This board carries a measuring column for a forearm and is clamped to a table; five are needed a year. From the column's axis, a clamp presses down with 1.2 kN at 84 mm left and 15 mm back, and its upright rail passes behind the board, nowhere nearer than 49 mm back. The forearm's palm lies 105 mm right and 150 mm forward, and may push down with 100 N.

The column stands on a 76 mm disc with a 3 mm floor. Six M6 screws on a 60 mm circle, at 15° from the right and every 60° on, come up from below. Each clamps a bonded steel bush, 9 mm outside and 10 mm long, which passes through board and disc floor, over an 18 mm washer; washer and head are 4.9 mm high and must not touch the table. The column can bring 50 N m. The plan must stay within 500 by 350 mm.

The board has to be flat, stiff and wide enough not to tip, and five a year justify no tool. I rout it from 15 mm plywood, with all pockets on the underside so that one set-up does.

It measures 420 × 290 mm. The back edge lies 45 mm behind the axis, which leaves about 4 mm to the clamp's rail. The front edge is 245 mm forward, so a push at the palm lands 95 mm inside it.

Of each 10 mm bush, 3 mm lie in the disc and 7 in the board. The other 8 mm of thickness become a 19 mm counterbore, which hides the 4.9 mm of washer and head with 3.1 to spare. Holes of 9.4 mm leave 0.2 mm all round for adhesive. At 50 N m a screw pulls 50 / (3 × 0.03) = 555 N; over π × 9 × 7 mm of bond that is 2.8 MPa, and the washer backs it up.

The model, in CadQuery:

```python
"""Base board."""

import math
import cadquery as cq

BOARD_L, BOARD_W, BOARD_T = 420, 290, 15
BOARD_LEFT, BOARD_BACK = 195, 45  # from the sensor's axis to the left and the back edge
BOARD_CBORE_D = 19
BOLT_R = 30
BOLT_ANGLES = range(15, 360, 60)
BUSH_SEAT = 9.4
BOARD_BUSH_L = 10
FOOT_FLOOR = 3
BOARD_CBORE_DEPTH = BOARD_T + FOOT_FLOOR - BOARD_BUSH_L


def polar(radius, angle):
    return (radius * math.cos(math.radians(angle)), radius * math.sin(math.radians(angle)))


BOLTS = [polar(BOLT_R, a) for a in BOLT_ANGLES]

bolts = cq.Workplane("XY").pushPoints(BOLTS)

board = (
    cq.Workplane("XY")
    .box(BOARD_L, BOARD_W, BOARD_T, centered=False)
    .translate((-BOARD_LEFT, BOARD_BACK - BOARD_W, 0))
    .cut(bolts.circle(BUSH_SEAT / 2).extrude(BOARD_T))
    .cut(cq.Workplane("XY").pushPoints(BOLTS).circle(BOARD_CBORE_D / 2).extrude(BOARD_CBORE_DEPTH))
)

result = board
```
